- Sealed lower shell for a circuit board inside a spray drone's frame. Datum: middle of its base, which stands on a flat metal plate.
- Lid: flat, 3 mm thick. The board hangs from it: 150 x 90 x 1.6 mm, top face 14 mm below the lid's underside. Leave 4 mm free beneath the board.
- Gasket: 3 mm foam, stuck under the lid, to be squeezed by about 35 %.
- Two M6 screws at x ±92 mm run through lid, shell and the plate, which is 1.5 mm thick, into lock nuts under it.
- All plugs enter through the lid and need the height above it: its underside may be 30 mm up at most.
- Spray mist and wash water get into the frame; the aircraft vibrates.
- Only 100 a year.

At 100 a year an injection tool would cost more than the cases, so the shell is sintered from PA12, which needs none.

It is an open box of 160 x 106 mm, 21 mm high, with 2.5 mm walls and floor. That leaves 2.5 mm at the board's ends and 5.5 mm along its sides. Since the board and its sockets belong to the lid, the box needs no bosses, cable holes or inserts. Nothing pierces it below the seal.

The two ears do the exact work. They carry the screws outside the seal and stand 22.95 mm high, 1.95 mm above the rim. The lid stops on them, so the 3 mm gasket is squeezed by 35 %, as long as the screws are tightened by no more than 2 N m beyond the drag of their lock nuts. That loads each ear with about 1.7 kN, or 8 MPa, and shortens it by 0.1 mm; the 7 N m that an M6 screw can take would squash the nylon by some 0.3 mm. The screws press ear, lid and mounting plate together, and don't bend the box.

With the lid at that height, 4.85 mm stays free under the board. Corners are rounded to 5 mm so that the gasket can follow them.

CAD program (CadQuery, mm):

```python
"""Hub case."""

import cadquery as cq

CLEAR = {3: 3.4, 4: 4.5, 5: 5.5, 6: 6.6, 8: 9, 12: 13}

HUB_BOX = (160, 106)
CASE_H = 21
CASE_WALL = 2.5
CASE_EAR = 12
GASKET_T = 3
LID_Z = CASE_H + 0.65 * GASKET_T  # the lid stops on the case's ears when the gasket is squeezed by 35 %


def beside(at, reach):
    return [(at[0] - reach, at[1]), (at[0] + reach, at[1])]


def case_block(size, z, height, grow=0):
    return (
        cq.Workplane("XY", origin=(0, 0, z))
        .box(size[0] + 2 * grow, size[1] + 2 * grow, height, centered=(True, True, False))
        .edges("|Z")
        .fillet(5 + grow)
    )


def case_ears(size, height):
    return (
        cq.Workplane("XY")
        .slot2D(size[0] + 2 * CASE_EAR + 16, 16)
        .pushPoints(beside((0, 0), size[0] / 2 + CASE_EAR))
        .circle(CLEAR[6] / 2)
        .extrude(height)
    )


size = HUB_BOX

result = (
    case_ears(size, LID_Z)
    .cut(case_block(size, CASE_H, GASKET_T, 2.5))
    .union(case_block(size, 0, CASE_H))
    .cut(case_block(size, CASE_WALL, CASE_H, -CASE_WALL))
)
```
